An underwater camera is bolted beneath a boat's plastic keel, with a rubber gasket between. The screws come from inside the hull, and their heads would dish the thin floor and unload the gasket.

Datum: centre of the camera lead's hole, y forward.
- Floor: ASA, 2.8 mm, flat here.
- Four M4 screws of A4 stainless steel, at x = ±13, y = 21 and -21.
- The lead's gland rises through the floor in a 20 mm hole and is 17.3 mm across its corners.
- The gasket is 2 mm thick, squeezed to 1.6 mm, and 48 mm wide at most.
- Battery supports cross the floor ahead of y = 33 and behind y = -32, and carry a tray 15 mm above it.
- Bilge water may stand here.
- 60 a year.

The job is to turn four point loads into an even squeeze round the lead's hole, where a leak would enter the hull. One plate under all four heads does that better than loose washers, because it bridges the floor between them.

I make it 48 mm wide, as wide as the gasket, and 62 mm long, which just fits between the battery supports. The corners have 8 mm radii. At 3 mm it is slightly thicker than the floor and far stiffer, since aluminium has some thirty times the stiffness of ASA. With the screw heads it stays well under the tray.

The screw holes are 4.5 mm. The middle hole is 20 mm like the floor's, so the gland passes.

It is a flat outline, so it is laser-cut from 5052-H32 sheet, deburred and left bare, since this alloy stands salt water well. Against stainless steel it would pit where bilge water stands, so each screw head is bedded in a smear of marine anti-corrosion paste.

The model, in OpenSCAD:

```openscad
// Camera plate. Its underside is at z = 0, and the centre of the lead's hole, the brief's datum, is at y = -39.

$fn = 96;

PLATE_T = 3;
HOUSING_W = 48;
HOUSING_L = 62;
HOUSING_R = 8;
HOUSING_HOLES = [for (x = [-13, 13], y = [-18, -60]) [x, y]];
HOUSING_LEAD = [0, -39];
GLAND_WAY = 20;
CLEAR_M4 = 4.5;

module rounded_rectangle(width, length, radius) {
    offset(r = radius)
        square([width - 2 * radius, length - 2 * radius], center = true);
}

module holes(diameter, places) {
    for (place = places)
        translate(place)
            circle(d = diameter);
}

linear_extrude(height = PLATE_T)
    difference() {
        translate(HOUSING_LEAD)
            rounded_rectangle(HOUSING_W, HOUSING_L, HOUSING_R);
        holes(CLEAR_M4, HOUSING_HOLES);
        holes(GLAND_WAY, [HOUSING_LEAD]);
    }
```
